A thin sheet-metal hatch on an aircraft's curved top is held by six screws to a deck below. Something must keep the hatch at its height and take each screw's clamping force.

Datum: the deck's top face, on the screw's axis.

- The hatch's inner face is about 28 mm up, and slopes about 11° sideways. The part is bonded to it and stays with it.
- The hatch has a hole of 11 mm on the axis.
- The screw is M5 x 25 with a cap head 8.5 mm across and 5 high. The nut in the deck reaches down to -7.2 mm.
- The nut's barrel, 6.5 mm across, stands 0.8 mm proud of the deck.
- Suction pulls each point up with about 40 N.
- The head must not stand out in the airstream.
- 144 a year.

The sloping, slightly curved top is the awkward face. Sintered PA12 follows the hatch's inside exactly, at no extra cost for the shape, and 144 small pieces fill little of a powder bed.

The post is 20 mm across. A bore of 10.5 mm runs down from the top to a floor 18 mm above the deck, and the head sits on that floor. Two things follow. The clamping force goes straight down through nylon and never dents the sheet. And the head's top ends at 23 mm, several millimetres under the hatch.

From the floor, a 25 mm screw reaches to -7, almost the full depth of the nut. A 5.5 mm hole clears it.

The top's bonded ring, outside the hatch's 11 mm hole, is about 219 mm², so 40 N pulls on the glue with less than 0.2 MPa. A recess 7 mm across and 1.5 deep underneath clears the nut's barrel, so the post stands on the deck.

The part in build123d (millimetres):

```python
"""Hatch post."""

import math
from bisect import bisect
from functools import cache
from build123d import *

BOND = 0.15  # glue line
OVER = 40  # a forming tool runs this far past the trim line
SKIRT = 25  # and this far below the parting plane
CLEAR = {3: 3.4, 4: 4.5, 5: 5.5, 6: 6.6, 8: 9}
HULL_WALL, COVER_WALL = 0.5, 2  # the body's aluminium skin; the plastic nose cone and cowl, which carry no flight load
LEAN = math.tan(math.radians(3))  # draft on each side of the centre seam
HALF_WIDTH, TOP, WAIST, BELLY = 315, 807, 440, 234
LAP = COVER_WALL + 2  # the nose slides over the body, with room for the formed walls to vary
NOSE_ROOT = (HALF_WIDTH + LAP, TOP + LAP, WAIST, BELLY - LAP, 0.88, 0.88)
NOSE = ((0, 0, 440, 440, 440, 0.8, 0.8), (12, 44, 480, 440, 406, 0.8, 0.8), (55, 90, 536, 440, 368, 0.8, 0.85), (150, 152, 628, 440, 328, 0.84, 0.88),
        (310, 222, 736, 440, 288, 0.9, 0.88), (490, 280, 798, 440, 256, 0.9, 0.88), (700, *NOSE_ROOT), (800, *NOSE_ROOT))
NOSE_SEAM, BODY_FRONT, BAY_FRONT, BAY_REAR, BODY_END, COWL_END = 745, 711, 1790, 2420, 3260, 3436
BODY = ((660, HALF_WIDTH, TOP, WAIST, BELLY, 0.88, 0.88), (780, HALF_WIDTH, TOP, WAIST, BELLY, 0.88, 0.88),
        (BAY_FRONT, HALF_WIDTH, TOP, WAIST, 206, 0.88, 0.91), (BAY_REAR, HALF_WIDTH, 750, WAIST, 206, 0.88, 0.91),
        (2640, 305, 690, WAIST, 224, 0.88, 0.91), (2820, 284, 686, 450, 272, 0.86, 0.92), (BODY_END, 232, 686, 480, 274, 0.84, 0.92), (3300, 227, 686, 482, 274, 0.84, 0.92))
COWL = ((3220, 244, 688, 470, 254, 0.86, 0.94), (BODY_END, *BODY[-2][1:]), (3350, 190, 681, 515, 345, 0.77, 0.82),
        (COWL_END, 122, 673, 555, 440, 0.62, 0.62), (3480, 80, 668, 578, 496, 0.6, 0.6))
ZONES = {"nose": (NOSE, 1, NOSE_SEAM), "fore": (BODY, BODY_FRONT, BAY_FRONT), "bay": (BODY, BAY_FRONT, BAY_REAR),
         "rear": (BODY, BAY_REAR, BODY_END), "cowl": (COWL, BODY_END, COWL_END)}
POST_FLOOR = 18
HATCH_SCREWS = [(150, 770), (150, 1282), (150, 1735)]
HATCH_DECK_Z = 764
UP = (Align.CENTER, Align.CENTER, Align.MIN)


def blend(knots, values, t):
    """A smooth curve through the values that never overshoots them."""
    rates = [(b - a) / (q - p) for a, b, p, q in zip(values, values[1:], knots, knots[1:])]
    slopes = [rates[0], *(2 * p * q / (p + q) if p * q > 0 else 0 for p, q in zip(rates, rates[1:])), rates[-1]]
    k = min(max(bisect(knots, t) - 1, 0), len(rates) - 1)
    h = knots[k + 1] - knots[k]
    s = (t - knots[k]) / h
    return (1 + 2 * s) * (1 - s) ** 2 * values[k] + s * (1 - s) ** 2 * h * slopes[k] + s * s * (3 - 2 * s) * values[k + 1] + s * s * (s - 1) * h * slopes[k + 1]


@cache
def hull_sizes(rows, y):
    """At station y: the widest line's height, then half width, top, -bottom and the two corners' reach."""
    knots = [math.sqrt(r[0]) for r in rows]
    half, top, mid, low, above, below = (blend(knots, [r[k] for r in rows], math.sqrt(max(y, 0))) for k in range(1, 7))
    return mid, half, top, -low, math.hypot(half, top - mid) * (3 * above + 4) / 8, math.hypot(half, mid - low) * (3 * below + 4) / 8


def hull_quarters(rows, y, wall):
    """Control points of the upper and the lower left quarter at station y, one wall inside the surface."""
    mid = hull_sizes(rows, y)[0]
    ball = [(hull_sizes(rows, y + wall * math.sin(a)), wall * math.cos(a)) for a in map(math.radians, range(-88, 89, 4))]
    half, top, low = (min(sizes[k] - inward for sizes, inward in ball) for k in (1, 2, 3))
    quarters = []
    for k, way, high in ((4, 1, top - mid), (5, -1, low + mid)):
        corner = math.hypot(half, high)
        reach = min(sizes[k] + way * (sizes[0] - mid) * high / corner - inward for sizes, inward in ball)
        full = (8 * reach / corner - 4) / 3
        points = ((0, high), (full * half, high - full * half * LEAN), (half, full * high), (half, 0))
        quarters.append([Vector(x, y, mid + way * z) for x, z in points])
    return quarters


def hull_wire(rows, y, wall, skirt=None):
    """The whole outline at station y; with a skirt, the left half, carried on so far past the centre seam."""
    upper, lower = hull_quarters(rows, y, wall)
    curves = [upper, lower[::-1]]
    if skirt is None:
        curves += [[Vector(-p.X, y, p.Z) for p in quarter] for quarter in (lower, upper[::-1])]
        return Wire([Edge.make_bezier(*c) for c in curves])
    back = [lower[0], *(q[0] + (q[0] - q[1]) * (skirt / q[1].X) for q in (lower, upper)), upper[0]]
    return Wire([*(Edge.make_bezier(*c) for c in curves), *(Edge.make_line(a, b) for a, b in zip(back, back[1:]))])


def lofted(rows, y0, y1, wall, skirt=None, count=26):
    a, b = math.sqrt(y0), math.sqrt(y1)
    return Solid.make_loft([hull_wire(rows, (a + (b - a) * k / (count - 1)) ** 2, wall, skirt) for k in range(count)])


@cache
def hull(zone, wall=0, half=True):
    """A length of the fuselage, or with a wall the room inside it, running on past its trim lines."""
    rows, front, rear = ZONES[zone]
    more = OVER if wall else OVER / 2
    return lofted(rows, max(front - more, 1 + wall), rear + more, wall, (SKIRT if wall else 5) if half else None, 44 if zone == "nose" else 26)


x, y = HATCH_SCREWS[0]
with BuildPart() as post:
    Cylinder(10, 50, align=UP)
    add(Pos(-x, -y, -HATCH_DECK_Z) * hull("fore", HULL_WALL + BOND, False), mode=Mode.INTERSECT)
    with Locations((0, 0, 50)):
        CounterBoreHole(CLEAR[5] / 2, 5.25, 50 - POST_FLOOR, 50)
    Cylinder(3.5, 1.5, align=UP, mode=Mode.SUBTRACT)  # for the tee nut's barrel

result = post.part
```
